A plastic base needs a metal floor that guards a fan, earths what stands on it and would hold back burning drops: IEC 62368-1 allows 3 mm holes. Coordinates are from the case's middle, y back, in mm.

The fan, 120 square at (-74, -16), sits 1 mm above, over a floor window of 88 x 120; its 11.6 mm posts stand 52.5 either way. Cage posts of 25.5 pass at (-206, 104) and (58, 104). Screw bosses lie at (-183, -95), (-4, -95), (-125, 149), (0, 149), (125, 149), and at x 111, 152 and 198 with y -149 and 117. M4 threads are needed at (-206, 30), (-142, 30), (175, -68), (175, 36) and (98, -16) for a filter, a 2.1 kg transformer and a rack, and earth studs at (-70, 100) and (-45, -92). Switches fill the corner left of x 70 and ahead of y -115. The base is 450 x 375 inside.

The fan's air and the 3 mm limit decide most of this part. A field of 22 x 30 holes, 3 mm wide at a pitch of 4, covers the window and opens 660 × 7.07 = 4,670 mm². The webs are 1 mm wide, so the sheet is 1 mm thick: in thicker sheet the webs would be narrower than the metal is deep, which is hard on a cluster punch.

It is a flat piece of steel, punched and zinc-plated, and weighs just under 1 kg. The front left corner is cut away round the switches. Clear holes of 13 and 28 mm let the fan and cage posts through.

The eleven boss holes are 5 mm, to forgive the spread of moulded bosses over such a span. Sheet this thin holds no thread, so five 5.4 mm holes take pressed-in M4 nuts. Filter, transformer and rack then clamp metal on metal, which earths them. Two 4 mm holes take the studs.

CAD program (FreeCAD, mm):

```python
"""Base screen."""

import FreeCAD as App
import Part
from FreeCAD import Vector

INLET_HOLE, INLET_PITCH, INLET_HOLES = 3, 4, (22, 30)  # under the base fan; 3 is the most in the floor of a fire enclosure, IEC 62368-1
WIDE = {3: 3.7, 4: 5, 5: 6.5}  # where bends, welds or a long span lie between the screws
CLINCH_HOLE = {4: 5.4, 5: 6.4}
SCREEN_T, SCREEN_X, SCREEN_Y, SCREEN_STEP = 1, (-224, 220), (-162, 160), (76, -105)
CAGE_X = -74
CAGE_Y = -16
CAGE_W = 292
CAGE_BOLT = (14, 120)
POST_D = 24
FAN_P = 105
FAN_HOLES = [(x * FAN_P / 2, y * FAN_P / 2) for x in (-1, 1) for y in (-1, 1)]
FRAME_X, FRAME_Y = 109, 79  # ribs under the screen
PORT_Y = 168
FILTER_AT = (-174, 30)
FILTER_EAR = 32
RACK_X = 78
RACK_SCREW_X = 33
RACK_BOND_X = 20
SUPPLY_X = 132
FOOT_SCREW_Y = 133
SUPPLY_SCREW_X = (20, 66)
TRANSFORMER_X, TRANSFORMER_EAR = 43, 52
SCREEN_EARTH = [(-70, 100), (-45, -92)]
CAGE_POSTS = [(CAGE_X + x * (CAGE_W / 2 - CAGE_BOLT[0]), CAGE_Y + y * CAGE_BOLT[1]) for x in (-1, 1) for y in (-1, 1)]
FAN_POSTS = [(CAGE_X + x, CAGE_Y + y) for x, y in FAN_HOLES]
SCREEN_SCREWS = [(CAGE_X + x, CAGE_Y - FRAME_Y) for x in (-FRAME_X, 70)]
PORT_SCREWS = [(x, PORT_Y - 19) for x in (-125, 0, 125)]
FILTER_SCREWS = [(FILTER_AT[0] + side * FILTER_EAR, FILTER_AT[1]) for side in (-1, 1)]
RACK_SCREWS = [(RACK_X + RACK_SCREW_X, CAGE_Y + side * FOOT_SCREW_Y) for side in (-1, 1)]
SUPPLY_SCREWS = [(SUPPLY_X + x, CAGE_Y + side * FOOT_SCREW_Y) for x in SUPPLY_SCREW_X for side in (-1, 1)]
TRANSFORMER_SCREWS = [(SUPPLY_X + TRANSFORMER_X, CAGE_Y + side * TRANSFORMER_EAR) for side in (-1, 1)]
BOSSES = SCREEN_SCREWS + PORT_SCREWS + RACK_SCREWS + SUPPLY_SCREWS
SCREEN_NUTS = FILTER_SCREWS + TRANSFORMER_SCREWS + [(RACK_X + RACK_BOND_X, CAGE_Y)]  # these parts are earthed to the screen, metal on metal
INLET = [
    (CAGE_X + (i - (INLET_HOLES[0] - 1) / 2) * INLET_PITCH, CAGE_Y + (j - (INLET_HOLES[1] - 1) / 2) * INLET_PITCH)
    for i in range(INLET_HOLES[0])
    for j in range(INLET_HOLES[1])
]

(x0, x1), (y0, y1), (xs, ys) = SCREEN_X, SCREEN_Y, SCREEN_STEP
corners = [(x0, ys), (xs, ys), (xs, y0), (x1, y0), (x1, y1), (x0, y1), (x0, ys)]
outline = Part.makePolygon([Vector(x, y, 0) for x, y in corners])
screen = Part.Face(outline).extrude(Vector(0, 0, SCREEN_T))

holes = []
for places, d in (
    (BOSSES, WIDE[4]),
    (SCREEN_NUTS, CLINCH_HOLE[4]),
    (FAN_POSTS, 13),
    (CAGE_POSTS[1::2], POST_D + 4),
    (SCREEN_EARTH, 4),
    (INLET, INLET_HOLE),
):
    holes += [Part.makeCylinder(d / 2, SCREEN_T + 2, Vector(x, y, -1)) for x, y in places]
screen = screen.cut(holes)

result = screen
Part.show(result)
```
